- Carries the power socket of a sputter gun over the gun's opening in the lid, and helps keep fingers off live parts at 1,200 V.
- The current returns through it from the socket's shell to the earthed lid.
- Datum: chamber axis on the lid's top; x outward through the gun, mm.
- Opening: an oval from x 40 to 135, y ±37.
- Two clear covers, 10 thick, adjoin at x 43.7 and 70.3.
- Lid threads: M4 at x 54, y ±34.
- Socket at x 57, y 0: flange 25.4 square, four M3 screws 18.2 apart each way, body 9 below the flange. It may be mounted turned by 180°.
- A plunger switch M5 × 0.5 screws in from below, 9.3 beside the socket's axis in y.
- A 2.8 sensor cable leaves at x 54, y −16.5, in a slit rubber bush of 5. Once wired it has both ends fitted, and this part must still come off it for service.
- 120 a year.

Because the return current runs through it, this piece has to be metal and bare where it touches. I mill it from 6061 flat bar, 10 mm thick, level with the covers beside it.

It is 26 mm wide, from x 44 to 70, which carries the 25.4 mm flange and leaves 0.3 mm to each cover. Its rounded ends reach past the opening to the lid's M4 threads. The screws' heads are sunk 4.5 mm.

A 10 mm hole clears the socket's 9 mm body, with four M3 threads round it. The switch must sit on the same side of the socket whichever way that is turned, so there are two M5 × 0.5 threads, 9.3 mm to either side. The flange covers the spare one.

Once wired, the sensor cable can't be drawn out of a closed hole. Its 5 mm hole is therefore open to the inner edge by a 3 mm slot: the cable slides in sideways, and the rubber bush then holds it.

The model, in build123d:

```python
"""Socket bridge."""

from functools import cache
from build123d import *

CLEAR = {1.6: 1.8, 3: 3.4, 4: 4.5, 5: 5.5, 8: 9, 10: 11}
SUNK = {1.6: 1.5, 3: 4, 4: 4.5}  # depth of a counterbore
COVER_R, COVER_FROM, COVER_TO, COVER_T = 45, 23, 138, 10
JACK_R, BRIDGE_W, JACK_PITCH = 57, 26, 18.2
BRIDGE_SCREWS = ((54, -34), (54, 34))
SENSOR_HOLE = (54, -16.5)
SENSOR_BORE = 5
SENSOR_SLOT = 3
FEELER_R = 9.3
FEELER_THREAD = (5, 0.5)
DOWN = (Align.CENTER, Align.CENTER, Align.MAX)
SIDES = (-1, 1)


def ring_of(radius, count, start=0, z=0):
    return [Rot(0, 0, start + 360 * k / count) * Pos(radius, 0, z) for k in range(count)]


def corners(pitch, z=0):
    return [Pos(i * pitch[0] / 2, j * pitch[1] / 2, z) for i in SIDES for j in SIDES]


def spots(points, z=0):
    return [Pos(x, y, z) for x, y in points]


def each(frames, places):
    return [frame * place for frame in frames for place in places]


def drill(places, diameter, depth):
    with Locations(*places):
        Cylinder(diameter / 2, depth, align=DOWN, mode=Mode.SUBTRACT)


def counterbore(places, size, depth):
    drill(places, CLEAR[size], depth)
    drill(places, 2 * size, SUNK[size])


def cover_part(start, end):
    """A length of the oval that closes a gun's opening in the lid."""
    with BuildSketch() as plan:
        with Locations(((COVER_FROM + COVER_TO) / 2, 0)):
            SlotOverall(COVER_TO - COVER_FROM, 2 * COVER_R)
        with Locations(((start + end) / 2, 0)):
            Rectangle(end - start, 3 * COVER_R, mode=Mode.INTERSECT)
    return plan.sketch


@cache
def make_socket_bridge():
    jack = Pos(JACK_R, 0, COVER_T)
    with BuildPart() as bridge:
        extrude(cover_part(JACK_R - BRIDGE_W / 2, JACK_R + BRIDGE_W / 2), COVER_T)
        drill([jack], 10, COVER_T)
        drill(each([jack], ring_of(FEELER_R, 2, 90)), FEELER_THREAD[0], COVER_T)  # the jack's flange covers the spare one
        drill(each([jack], corners((JACK_PITCH, JACK_PITCH))), 3, COVER_T)
        counterbore(spots(BRIDGE_SCREWS, COVER_T), 4, COVER_T)
        drill(spots([SENSOR_HOLE], COVER_T), SENSOR_BORE, COVER_T)
        with BuildSketch():
            SlotCenterPoint((JACK_R - BRIDGE_W, SENSOR_HOLE[1]), SENSOR_HOLE, SENSOR_SLOT)
        extrude(amount=COVER_T, mode=Mode.SUBTRACT)
    return bridge.part


result = make_socket_bridge()
```
